Two joints of a robot arm are driven by the same kind of servo motor, through one gear stage each. Design a pinion that serves both.

- Motor shaft: 19 mm, 35 mm long, with a key 6 mm wide whose top is 12 mm from the shaft's centre.
- Mating gears: module 1, 20 degrees, profile shift −0.5, with 109 and 99 teeth, at 70 and 65 mm centre distance. Their teeth lie 27 to 38 mm from the motor's face.
- The motor goes in with the pinion on it, through its own 70 mm pilot bore.
- Torque 3.2 N m, peaks of 9.5 N m both ways; up to 5,400 rpm, greased.
- It must not creep along the shaft.
- Teeth can't be ground here. 400 a year.

Both centre distances ask for the same 31 teeth, so one pinion does for both joints. The limit is the metal over the keyway. A shift of +0.5 moves the tooth roots outward to 14.75 mm radius, and about 2.1 mm remains above the keyway's corners, and 1.8 mm in the hub.

The teeth run from 26 to 39 mm, 1 mm past the gear on each side, so small errors in place don't matter. Behind them a hub of 29 mm reaches back to 4 mm from the motor. It is just smaller than the roots, so that the hob runs out freely.

The key takes the torque: 9.5 N m at 9.5 mm is 1 kN. An M4 set screw in the hub, a quarter turn from the key, stops creep.

The steel is 16MnCr5, hobbed, broached and case hardened, with the bore ground. The tooth tips are only 0.5 mm thick, so the case must stay near 0.2 mm or they harden right through. The crests of the M4 thread are thinner still, under 0.2 mm, so its hole is masked before carburizing.

The part in CadQuery (millimetres):

```python
"""Pinion 1."""

import math
import cadquery as cq

LEAD = 0.5  # lead-in chamfer
SHAFT, KEY, KEY_TOP = 19, 6, 12
PAD, COLLAR, GEAR_WIDTH = 56, 67, 11
THIN_WIDTH = 7  # thin bearings and tube seals
MODULE, PINION_SHIFT, BACKLASH = 1, 0.5, 0.06
PINION_START, SET_SCREW_AT = 4, 9  # from the motor's face
SET_SCREW_D = 4
TEETH = 31

bearing_start = COLLAR + THIN_WIDTH + 1
gear_start = bearing_start + THIN_WIDTH + 1

# Along the motor's shaft from its face. The hub lies under the roots, so that the hob runs out.
hub_d = MODULE * TEETH - 2 * MODULE
keyway = KEY_TOP + 0.3
teeth_start = gear_start - PAD - 1
end = teeth_start + GEAR_WIDTH + 2


def gear_outline(workplane, teeth, shift):
    """Involute teeth of 20 degrees, hobbed and case-hardened; their flanks aren't ground"""
    pitch, angle = MODULE * teeth / 2, math.radians(20)
    base, root, tip = pitch * math.cos(angle), pitch + MODULE * (shift - 1.25), pitch + MODULE * (shift + 1)
    middle = (root + tip) / 2

    def involute(a):
        return math.tan(a) - a

    def half(r):
        thickness = MODULE * (math.pi / 2 + 2 * shift * math.tan(angle)) - BACKLASH
        return thickness / (2 * pitch) + involute(angle) - involute(math.acos(base / r))

    def at(r, k, side):
        a = 2 * math.pi * k / teeth + side * half(r)
        return r * math.cos(a), r * math.sin(a)

    outline = workplane.moveTo(*at(root, 0, -1))
    for k in range(teeth):
        if k > 0:
            outline = outline.lineTo(*at(root, k, -1))
        outline = (
            outline.threePointArc(at(middle, k, -1), at(tip, k, -1))
            .threePointArc(at(tip, k, 0), at(tip, k, 1))
            .threePointArc(at(middle, k, 1), at(root, k, 1))
        )
    return outline.close()


toothed = gear_outline(cq.Workplane("XY", origin=(0, 0, teeth_start)), TEETH, PINION_SHIFT).extrude(end - teeth_start)

gear = (
    cq.Workplane("XY", origin=(0, 0, PINION_START))
    .circle(hub_d / 2)
    .extrude(teeth_start - PINION_START)
    .union(toothed)
    .faces("<Z")
    .workplane()
    .hole(SHAFT)
    .faces("<Z")
    .edges(cq.selectors.RadiusNthSelector(0))
    .chamfer(LEAD)
)

pinion_screw = (
    cq.Workplane("XZ", origin=(0, hub_d / 2, SET_SCREW_AT))
    .circle(SET_SCREW_D / 2)
    .extrude(hub_d / 2 - (SHAFT / 2 - 1))
)
key_slot = cq.Workplane("XY").box(keyway, KEY, end, centered=(False, True, False))

result = gear.cut(pinion_screw).cut(key_slot)
```
